This upright carries the head of a basin mixer above the deck. Heights are from the deck's top, on the hole's axis. Its foot stands at 3.8 mm on a thin rubber seal, in a 45.4 mm square recess. At 152 mm it joins the underside of a 49 mm square flange in stainless 304, whose 42 mm square pilot enters it by 2 mm. Below the flange hang a 39 mm round cup and two waterway bosses, which reach 20.8 mm sideways from the axis into two corners. A hand on the spout applies 13.8 N m. The inside stays dry; the outside is splashed and must take a mirror finish. 60,000 are needed a year.

The recess and the hanging bosses leave a narrow band for the wall, so I use 45 mm square tube with a 1.2 mm wall. That gives 0.2 mm of play a side in the recess. The inside is 42.6 mm, which clears the bosses by 0.5 mm and the pilot by 0.3 mm a side.

Strength doesn't set the wall: 13,800 N mm x 22.5 mm / 67,300 mm⁴ is about 4.6 MPa, away from the weld. Stainless 304 welds to the head and resists splashes if the plating is scratched.

The piece is sawn from stock tube to 148.2 mm with square ends, then polished and chromed with the head after welding. Its outer corners have a 1.5 mm radius.

The part in OpenSCAD (millimetres):

```openscad
// Column. Origin: the middle of its foot, 3.8 mm above the deck's top.

$fn = 96;

COLUMN = 45;
COLUMN_R = 1.5;
COLUMN_TOP = 152;
COLUMN_WALL = 1.2;
RECESS_Z = 3;
FOOT_SEAL_T = 1;
FOOT_SQUEEZE = 0.2;
COLUMN_IN = COLUMN - 2 * COLUMN_WALL;
FOOT_Z = RECESS_Z + FOOT_SEAL_T - FOOT_SQUEEZE;

module rounded_square(size, r) {
    offset(r = r)
        square(size - 2 * r, center = true);
}

module profile() {
    rounded_square(COLUMN, COLUMN_R);
}

module bore() {
    rounded_square(COLUMN_IN, COLUMN_R - COLUMN_WALL);
}

module column() {
    linear_extrude(height = COLUMN_TOP - FOOT_Z)
        difference() {
            profile();
            bore();
        }
}

column();
```
